In a greased wheel drive, this gear takes power from a pinion and can be slid out of mesh so that the wheel runs free. Its shaft has a 20° involute spline, module 1, 24 teeth, 26 mm over the tips. Positions run outward along the shaft from the case's middle. The pinion, module 1.5 with 18 teeth, lies 45.75 mm away, with teeth from −27.5 to −17.5 mm. On the pinion's shaft a 55 mm worm wheel starts at −7 mm. The ratio is 43:18. A collar stops the gear at −26.5 mm; a cam pin pushes its inboard face outward by 9.85 mm, 20 mm or more from the axis. A spring of 29 mm bore and 33 mm outside returns it with 23 to 36 N, its near end at −4 mm. Torque is 20 N m rated, 47 at the peak. Ten gears are needed a year.

The pinion's teeth end 10.5 mm before the worm wheel, and the freed gear must stand in that gap. A 9 mm face does: shifted by 9.85 mm, it clears the pinion by 0.85 mm and the worm wheel by 0.65 mm.

The 43 teeth are hobbed in 16MnCr5. When the spring returns the gear, its teeth must find the pinion's gaps, so their inboard ends are pointed by vees 2.1 mm deep. These reach in to 29 mm radius and leave a flat ring for the cam pin. About 8 mm of full flank remains. At 47 N m the teeth carry 1,460 N, or about 310 MPa at the root, hence the case-hardening.

A 35 mm hub lengthens the broached spline to 22.5 mm, so the gear slides without tilting, and gives the spring its seat. It passes the worm wheel with 0.75 mm. The spline has play for sliding.

The part in FreeCAD (millimetres):

```python
"""Output gear."""

import FreeCAD as App
import Part
from FreeCAD import Vector
from math import acos, cos, degrees, pi, radians, sin, tan

MODULE = 1.5
GEAR_TEETH = 43
BACKLASH = 0.12
SPLINE_MODULE, SPLINE_TEETH, SPLINE_HALF, SPLINE_PLAY = 1, 24, 26.5, 0.15
SPLINE_LEAD_IN, POINTING, POINTING_R = 1, 2.1, 31  # a vee of this depth, from this radius outward, points the output gear's teeth
GEAR_FACE = (-SPLINE_HALF, -17.5)
GEAR_HUB_END = -4
HUB_OD, HUB_CHAMFER = 35, 0.5
GEAR_BORE, BORE_CHAMFER = 22.4, 2 * SPLINE_LEAD_IN + 0.2  # before it is broached

AXIS = Vector(0, 0, 1)


def polar(r, angle):
    """A point on the gear's lower face."""
    return Vector(r * cos(radians(angle)), r * sin(radians(angle)), GEAR_FACE[0])


def flank(module, teeth, backlash, tip=1, root=1.25, steps=6):
    """Radius and half angle (degrees) along an involute flank of 20 degrees, from root to tip."""
    pitch, pressure = module * teeth / 2, radians(20)
    base, low, high = pitch * cos(pressure), pitch - root * module, pitch + tip * module
    at_base = pi / 2 / teeth - backlash / 2 / pitch + tan(pressure) - pressure
    side = [(low, degrees(at_base))] if low < base else []
    for k in range(steps):
        r = max(base, low) + (high - max(base, low)) * k / (steps - 1)
        a = acos(min(base / r, 1))
        side.append((r, degrees(at_base - tan(a) + a)))
    return side


def toothed(side, teeth):
    """A wheel's outline from one flank, with a tooth on the x axis."""
    up = [polar(r, -a) for r, a in side]
    down = [polar(r, a) for r, a in reversed(side)]
    rising, falling = Part.BSplineCurve(), Part.BSplineCurve()
    rising.interpolate(up)
    falling.interpolate(down)
    root_r, root_angle = side[0]
    tooth = [
        rising.toShape(),
        Part.Arc(up[-1], polar(side[-1][0], 0), down[0]).toShape(),
        falling.toShape(),
        Part.Arc(down[-1], polar(root_r, 180 / teeth), polar(root_r, 360 / teeth - root_angle)).toShape(),
    ]
    edges = [edge.rotated(Vector(), AXIS, 360 * k / teeth) for k in range(teeth) for edge in tooth]
    return Part.Face(Part.Wire(edges))


def spline_socket():
    """Corners of the broached spline in the output gear."""
    side = flank(SPLINE_MODULE, SPLINE_TEETH, -2 * SPLINE_PLAY, tip=1 + SPLINE_PLAY, root=0.7, steps=3)[-3:]
    return [polar(r, 360 * k / SPLINE_TEETH + way * a) for k in range(SPLINE_TEETH) for way in (-1, 1) for r, a in side[::-way]]


# vee: a triangular groove with a half cone at its inner end
corners = [
    Vector(POINTING_R, -POINTING, GEAR_FACE[0]),
    Vector(POINTING_R, POINTING, GEAR_FACE[0]),
    Vector(POINTING_R, 0, GEAR_FACE[0] + POINTING),
]
groove = Part.Face(Part.makePolygon(corners + corners[:1])).extrude(Vector(3 * MODULE, 0, 0))
groove_end = Part.makeCone(POINTING, 0, POINTING, Vector(POINTING_R, 0, GEAR_FACE[0]), AXIS, 180)
groove_end = groove_end.rotated(Vector(POINTING_R, 0, 0), AXIS, 90)
vee = groove.fuse(groove_end).removeSplitter()

# gear
gear = toothed(flank(MODULE, GEAR_TEETH, BACKLASH), GEAR_TEETH).extrude(Vector(0, 0, GEAR_FACE[1] - GEAR_FACE[0]))
chamfer_z = GEAR_HUB_END - HUB_CHAMFER
hub = Part.makeCylinder(HUB_OD / 2, chamfer_z - GEAR_FACE[1], Vector(0, 0, GEAR_FACE[1]))
hub_end = Part.makeCone(HUB_OD / 2, HUB_OD / 2 - HUB_CHAMFER, HUB_CHAMFER, Vector(0, 0, chamfer_z))
gear = gear.multiFuse([hub, hub_end]).removeSplitter()

socket = spline_socket()
gear = gear.cut(Part.Face(Part.makePolygon(socket + socket[:1])).extrude(Vector(0, 0, SPLINE_HALF)))
gear = gear.cut(Part.makeCone(GEAR_BORE / 2, GEAR_BORE / 2 + BORE_CHAMFER, BORE_CHAMFER, Vector(0, 0, GEAR_HUB_END - BORE_CHAMFER)))
gear = gear.cut([vee.rotated(Vector(), AXIS, 360 * (k + 0.5) / GEAR_TEETH) for k in range(GEAR_TEETH)])

result = gear.removeSplitter()
Part.show(result)
```
